The water tank of a mopping robot is filled through a round hole, 14 mm in diameter, in its hard plastic lid. We need the stopper.

The lid is 2.3 mm thick there; take its top face as zero. The robot's chassis passes 3.1 mm above it when the tank is in place. Below the lid there are 11 mm of free depth. Around the hole the top is flat for 15 mm.

Water seeps out below through felt, about 90 mL in a run, and air has to take its place. The owner opens the stopper with wet fingers for each filling, and may carry the tank tilted for a moment. 200,000 a year.

A stopper that is pulled every day should seal by its own stretch, so I press it from silicone, which stays soft in water.

Its skirt is 14.7 mm across in the 14 mm hole, a squeeze of 0.35 mm all round. It is a ring 2 mm thick and 4 mm deep, hollow inside, so it gives way easily. Its lower edge is tapered to find the hole, and reaches 1.7 mm below the lid.

A flange 19.7 mm across stops it. At 1.5 mm thick it leaves 1.6 mm to the chassis. It lies flat on the lid, and its rounded rim, 1.5 mm high, alone would give wet fingers too little to grip and nothing to get under. So it has a pull tab, 10 mm wide and reaching 8 mm past the flange, flush with the flange's top and 0.8 mm thick. The tab ends 10.85 mm from the hole's edge, still over the flat. That leaves 0.7 mm under the tab for a fingernail; the mould's parting steps up there.

Without air the felt would stop feeding, so a 1 mm hole goes through the middle. A tilted tank can lose a few drops there, which I accept. The mould parts under the flange, and the part strips off without slides.

The part in build123d (millimetres):

```python
"""Tank plug."""

from build123d import *

FILLER_D = 14


def outline(*corners):
    """A polygon; a corner's third number is its radius."""
    with BuildSketch(mode=Mode.PRIVATE) as sketch:
        Polygon(*[corner[:2] for corner in corners], align=None)
        for x, y, radius in (corner for corner in corners if len(corner) > 2 and corner[2]):
            fillet(sketch.vertices().sort_by_distance((x, y, 0))[0], radius)
    return sketch.sketch


def spin(*corners, at=(0, 0), mode=Mode.ADD):
    """Revolves a profile of (radius, z) about the upright axis through at."""
    return revolve(Pos(*at) * (Plane.XZ.location * outline(*corners).face()), Axis((*at, 0), (0, 0, 1)), mode=mode)


r = FILLER_D / 2 + 0.35
with BuildPart() as plug:
    spin((0.5, 0), (r - 2, 0), (r - 2, -4), (r - 0.6, -4), (r, -3), (r, 0), (r + 2.5, 0), (r + 2.5, 1.5, 0.5), (0.5, 1.5))  # with a breather hole
    end = r + 2.5 + 8
    tab = outline((r, -5), (end, -5, 3), (end, 5, 3), (r, 5)).face()
    extrude(Pos(0, 0, 0.7) * tab, 0.8, (0, 0, 1))  # pull tab, with room for a fingernail under it

result = plug.part
```
